To change the height of a scooter's handlebar, the rider opens a clamp ring by hand. This lever opens and closes it. The datum is the lever's pivot axis, parallel to the stem.

- Pivot: a round steel nut, 10 mm in diameter and 14 mm long. An M6 screw runs square through it to the clamp and must stay free while the lever swings 105 degrees.
- The lever's seat on the clamp is a hollow of 13 mm radius, 10.4 mm from the axis when closed. Opening must slacken the screw by at least 1.2 mm.
- The clamp ring is 34.6 mm in diameter and 15 mm high. Its axis lies 22.5 mm to the side and 20.9 mm toward the seat. The closed lever should lie against it, out of the way.
- Screw pull 1.4 kN, with no more than 80 N from the hand.
- It must not shake open.
- 40,000 a year, used outdoors.

The hand's 80 N has to become 1.4 kN, which a cam does in one swing. Its 9 mm radius sits 1.5 mm off the pivot. Over 105 degrees the distance to the hollow seat falls from 10.4 to 9.0 mm, so the screw slackens by 1.4 mm. Closed, the cam stands 8 degrees past its highest point, so the pull holds the lever against the ring.

Friction at seat and pivot takes about 1.4 kN x 0.15 x 15.4 mm = 3.2 N·m, or 80 N at 40 mm. The arm reaches 49 mm. It is 4.6 mm thick, bows toward the ring, lies against it about halfway along, and ends away from it so that a thumb gets behind.

A slot 6.6 mm high lets the screw pass while the cam turns, and leaves a cheek above and below to press on the seat.

This shape suits die-cast aluminium A380. The faces lean 1.5 degrees from the middle, and the 10.1 mm bore is reamed after casting to run true on the nut.

The part in FreeCAD (millimetres):

```python
"""Cam lever. About the barrel nut; the arm lies against the collar, and its tip flares for the thumb."""

from math import acos, atan2, cos, degrees, hypot, radians, sin, tan

import FreeCAD as App
import Part
from FreeCAD import Vector


def away(r, angle, about=(0, 0)):
    return about[0] + r * cos(radians(angle)), about[1] + r * sin(radians(angle))


def both_sides(half):
    """Corners (u, v) of one half, then their mirror images in -u."""
    return [*half, *[(-u, v) for u, v in reversed(half)]]


CLAMP_D = 34.6
COLLAR_W = 16
COLLAR_SCREW_X = 22.5
CAM_R, CAM_THROW, CAM_PAST, CAM_H, CAM_OPEN, CAM_SLOT, CAM_DRAFT = 9, 1.5, 8, 14, 105, 6.6, 1.5
CAM_BORE = 10.1
SADDLE_T = 2.5
CAM_CENTRE = away(CAM_THROW, -90 - CAM_PAST)
BARREL_Y = COLLAR_W / 2 + SADDLE_T + CAM_R - CAM_SLOT / 2 * tan(radians(CAM_DRAFT)) - CAM_CENTRE[1]

ORIGIN = Vector(0, 0, 0)
Z = Vector(0, 0, 1)


def cam_slot():
    """Room for the screw while the lever swings."""
    corners = both_sides([(CAM_SLOT / 2, 0), (CAM_SLOT / 2 + 1, -40)])
    points = [Vector(-14, v, u) for u, v in corners]
    slot = Part.Face(Part.makePolygon(points + points[:1])).extrude(Vector(28, 0, 0))
    slot.rotate(ORIGIN, Z, -CAM_OPEN / 2)
    return slot


stem, r, t = (COLLAR_SCREW_X, -BARREL_Y), CLAMP_D / 2 + 0.15, 4.6
tip = Vector(49, 2, 0)
spine = Part.Circle(Vector(2, 4.8, 0), Vector(*away(r + t / 2, 84, stem), 0), tip)
arm_centre = (spine.Center.x, spine.Center.y)
inner, outer = spine.Radius - t / 2, spine.Radius + t / 2
fillet = 2.5
inset = CAM_H / 2 * tan(radians(CAM_DRAFT))


def direction(start, end):
    return degrees(atan2(end[1] - start[1], end[0] - start[0]))


def corner(reach):
    """Centre of a corner fillet, at reach from the arm's centre, and its directions from cam and arm."""
    a = CAM_R + fillet
    d = hypot(arm_centre[0] - CAM_CENTRE[0], arm_centre[1] - CAM_CENTRE[1])
    from_cam = direction(CAM_CENTRE, arm_centre) - degrees(acos((d**2 + a**2 - reach**2) / (2 * d * a)))
    centre = away(a, from_cam, CAM_CENTRE)
    return centre, from_cam, direction(arm_centre, centre)


def wall(centre, radius, top_radius, start, end):
    """Drafted wall about centre, from one angle to the other."""
    foot = Vector(*away(radius, start, centre), 0)
    head = Vector(*away(top_radius, start, centre), CAM_H / 2)
    return Part.LineSegment(foot, head).toShape().revolve(Vector(*centre, 0), Z, end - start)


# the two corners where the arm meets the cam
upper, upper_cam, upper_arm = corner(inner - fillet)
lower, lower_cam, lower_arm = corner(outer + fillet)

# the arm is a sector of a ring, left a little long until its tip is trimmed
tip_angle = direction(arm_centre, tip)
arm_end = tip_angle + 1
end_points = [
    Vector(*away(inner, arm_end, arm_centre), 0),
    Vector(*away(outer, arm_end, arm_centre), 0),
    Vector(*away(outer - inset, arm_end, arm_centre), CAM_H / 2),
    Vector(*away(inner + inset, arm_end, arm_centre), CAM_H / 2),
]
walls = [
    wall(CAM_CENTRE, CAM_R, CAM_R - inset, upper_cam, lower_cam + 360),
    wall(lower, fillet, fillet + inset, lower_arm + 180, lower_cam + 180),
    wall(arm_centre, outer, outer - inset, lower_arm, arm_end),
    Part.Face(Part.makePolygon(end_points + end_points[:1])),
    wall(arm_centre, inner, inner + inset, upper_arm, arm_end),
    wall(upper, fillet, fillet + inset, upper_cam - 180, upper_arm),
]
caps = []
for z in (0, CAM_H / 2):
    rim = [e for w in walls for e in w.Edges if abs(e.CenterOfMass.z - z) < 1e-6]
    caps.append(Part.Face(Part.Wire(Part.sortEdges(rim)[0])))
half = Part.Solid(Part.Shell(walls + caps))

# the tip has the same draft
trim = Part.makeBox(10, 20, 20, Vector(0, -10, -10))
trim.rotate(ORIGIN, Vector(0, 1, 0), -CAM_DRAFT)
trim.rotate(ORIGIN, Z, tip_angle + 90)
trim.translate(tip)
half = half.cut(trim)

lever = half.fuse(half.mirror(ORIGIN, Z)).removeSplitter()
lever = lever.cut(Part.makeCylinder(CAM_BORE / 2, CAM_H, Vector(0, 0, -CAM_H / 2)))
lever = lever.cut(cam_slot()).removeSplitter()

result = lever
Part.show(result)
```
